On a small toy crawler, two suspension links end in 4.0 mm balls under each end of the tray, and this part closes their sockets from below. Measured from the middle of the tray's underside, with y toward the tray's end and z up, the ball centres lie at x = ±11.0, y = 31.5, z = 0.5. The tray holds the balls' upper halves and offers a flat seat at z = 0.5, with bosses for 2 mm thread-forming screws at x = ±17.5, y = 26.5.

The links' 2.2 mm necks leave 19° outward and 15° to 35° downward, with about 3 N. At the rear, the battery cover's screw tab, 5 mm wide and reaching y = 29.0, must drop past this part. At the front, two cover tongues at x = ±10, z = 0.6, reaching y = 25.5, must rest on it. Yearly need: 200,000, for dusty ground.

One plate closes both sockets, so two screws do the work of four. It is moulded in ABS, 1.5 mm thick, with 2.3 mm clearance holes over the tray's bosses.

A 1.5 mm plate can't hold half a ball, so a rounded lug stands down under each one. Its cup is 4.2 mm across, which leaves the ball 0.2 mm of play, and 2.7 mm of plastic lies below it. A slot runs through the lug on the link's side. It is 2.7 mm wide near the ball and opens to about 4 mm at the lug's edge, so the 2.2 mm neck can swing down and sideways.

The plate is notched 8.4 mm wide in the middle, up to y = 29.5. The cover's screw tab passes there at the rear. At the front, the cover's two tongues rest on the plate beside the notch.

Plate and lugs lie in one half of the mould and the cups in the other, so no slide is needed.

CAD program (build123d, mm):

```python
"""Link retainer."""

import math
from build123d import *

DRAFT = 1.0
RIB_DRAFT = 0.6  # on thin walls and ribs
PLAY = 0.2  # running fits, on the diameter
CLEAR_D = 2.3
WHEELBASE = 155.0
TYRE_R = 30.0
RIDE_HEIGHT = 43.6  # underside of the tray
RAKE = 1.7  # the frame stands nose down
BALL_D = 4.0
SOCKET_D = 6.8
LOWER_LINK, UPPER_LINK, STRUT = 43.5, 32.0, 45.5  # between centres
LOWER_ON_TRAY = (11.0, 31.5, 0.5)
UPPER_ON_TRAY = (15.6, 39.4, 9.2)
LOWER_ON_AXLE = (23.0, -7.6)  # x, z
UPPER_ON_AXLE = (3.0, 11.3)  # x, z
FOOT_ON_AXLE = (23.0, 8.2)  # x, distance inboard of the axle
EYE_X = 19.5
TRAY_Y = 29.7
DECK_Y = 22.5
RETAINER_SCREW = (17.5, 26.5)
RETAINER_X, RETAINER_T, RETAINER_LUG_R = 21.0, 1.5, 4.6
STRUT_STUD = {-1: (-48.8, 26.9), 1: (58.2, 26.9)}
FRAME = Pos(0, 0, RIDE_HEIGHT) * Rot(RAKE, 0, 0)
AXLE = {end: Pos(0, end * WHEELBASE / 2, TYRE_R) for end in (-1, 1)}
SIDES = (1, -1)


def placed(location, *point):
    return (location * Pos(*point)).position


def on_tray(point, end, side=1):
    return placed(FRAME, side * point[0], end * point[1], point[2])


def link_seat(point, on_axle, length, end):
    """The eye on the axle that lies one link's length from its ball on the tray."""
    start, (x, z) = on_tray(point, end) - AXLE[end].position, on_axle
    return Vector(x, start.Y + end * math.sqrt(length ** 2 - (x - start.X) ** 2 - (z - start.Z) ** 2), z)


def strut_eye(end, side=1):
    return placed(FRAME, side * EYE_X, *STRUT_STUD[end])


def strut_seat(end):
    start, x, y = strut_eye(end) - AXLE[end].position, FOOT_ON_AXLE[0], -end * FOOT_ON_AXLE[1]
    return Vector(x, y, start.Z - math.sqrt(STRUT ** 2 - (x - start.X) ** 2 - (y - start.Y) ** 2))


def flipped(point, side):
    return Vector(side * point.X, point.Y, point.Z)


def line_of(kind, end, side):
    """The ends of a link or strut: on the frame, and on the axle."""
    top, foot = {"lower": (on_tray(LOWER_ON_TRAY, end), link_seat(LOWER_ON_TRAY, LOWER_ON_AXLE, LOWER_LINK, end)),
                 "upper": (on_tray(UPPER_ON_TRAY, end), link_seat(UPPER_ON_TRAY, UPPER_ON_AXLE, UPPER_LINK, end)),
                 "strut": (strut_eye(end), strut_seat(end))}[kind]
    return flipped(top, side), flipped(foot + AXLE[end].position, side)


def outline(points):
    """A sketch through its corners; a third number rounds that corner."""
    with BuildSketch() as sketch:
        Polygon(*[p[:2] for p in points], align=None)
        for p in points:
            if len(p) > 2:
                fillet(sketch.vertices().sort_by_distance((p[0], p[1], 0))[0], p[2])
    return sketch.sketch


def both(points):
    """Half an outline, closed by its mirror image."""
    return [*points, *[(-p[0], *p[1:]) for p in reversed(points) if p[0]]]


def oblong(u0, u1, v0, v1, radius=0):
    return [(u, v, radius) if radius else (u, v) for u, v in ((u0, v0), (u1, v0), (u1, v1), (u0, v1))]


def disc(d, u=0, v=0):
    with BuildSketch() as sketch:
        with Locations((u, v)):
            Circle(d / 2)
    return sketch.sketch


def pad(shape, start, stop, axis="z", lean=DRAFT, bevel=0):
    """A sketch or outline extruded along an axis; its draft narrows it on the way, and bevel breaks the far edge."""
    plane = {"x": Plane.YZ.offset(start), "y": Plane.XZ.offset(-start), "z": Plane.XY.offset(start)}[axis]
    way = Vector(*[math.copysign(axis == a, stop - start) for a in "xyz"])
    with BuildPart() as feature:
        extrude(plane * (outline(shape) if isinstance(shape, list) else shape), abs(stop - start), dir=way)
        if lean:
            draft(feature.faces().sort_by(Axis((0, 0, 0), way))[1:-1], Plane(plane.origin, z_dir=way), lean)
        if bevel:
            chamfer(feature.faces().sort_by(Axis((0, 0, 0), way))[-1].edges(), bevel)
    return feature.part


def prism(shape, start, stop, axis="z"):
    return pad(shape, start, stop, axis, lean=0)


def lump(plan, top, side=None, front=None, bottom=0, lean=DRAFT):
    """A drafted pad, trimmed to an outline seen from the side (y, z) and one seen from the front (x, z)."""
    with BuildPart() as feature:
        add(pad(plan, bottom, top, lean=lean))
        for view, axis in ((side, "x"), (front, "y")):
            if view is not None:
                add(prism(view, -90, 90, axis), mode=Mode.INTERSECT)
    return feature.part


def neck_slot(start, stop):
    return pad([(0.6, -1.35), (6.0, -2.5), (6.0, 2.5), (0.6, 1.35)], start, stop, lean=RIB_DRAFT)


def ball_cup(ball, toward, start, stop):
    """One half of a socket that is screwed shut round its ball."""
    with BuildPart() as cut:
        Sphere((BALL_D + PLAY) / 2)
        add(neck_slot(start, stop))
    return Plane(ball, x_dir=(toward.X, toward.Y, 0), z_dir=(0, 0, 1)).location * cut.part


x, y, z = LOWER_ON_TRAY
with BuildPart() as retainer:
    add(prism(both([(4.2, TRAY_Y - 0.2), (4.2, DECK_Y + 0.4), (RETAINER_X, DECK_Y + 0.4, 1.5), (RETAINER_X, TRAY_Y + 0.3, 1.5), (x + 3, TRAY_Y + 0.3), (x + 3, y + 1)]), z - RETAINER_T, z))
    for s in SIDES:
        add(lump(oblong(s * x - SOCKET_D / 2, s * x + SOCKET_D / 2, y - RETAINER_LUG_R, y + SOCKET_D / 2 + 0.2), z - RETAINER_LUG_R - 1, side=disc(2 * RETAINER_LUG_R + 0.4, y, z), bottom=z))
        top, foot = line_of("lower", 1, s)
        add(ball_cup(Vector(s * x, y, z), foot - top, -RETAINER_LUG_R - 1, 1), mode=Mode.SUBTRACT)
    with Locations(*[(s * RETAINER_SCREW[0], RETAINER_SCREW[1], z) for s in SIDES]):
        Hole(CLEAR_D / 2)

result = retainer.part
```
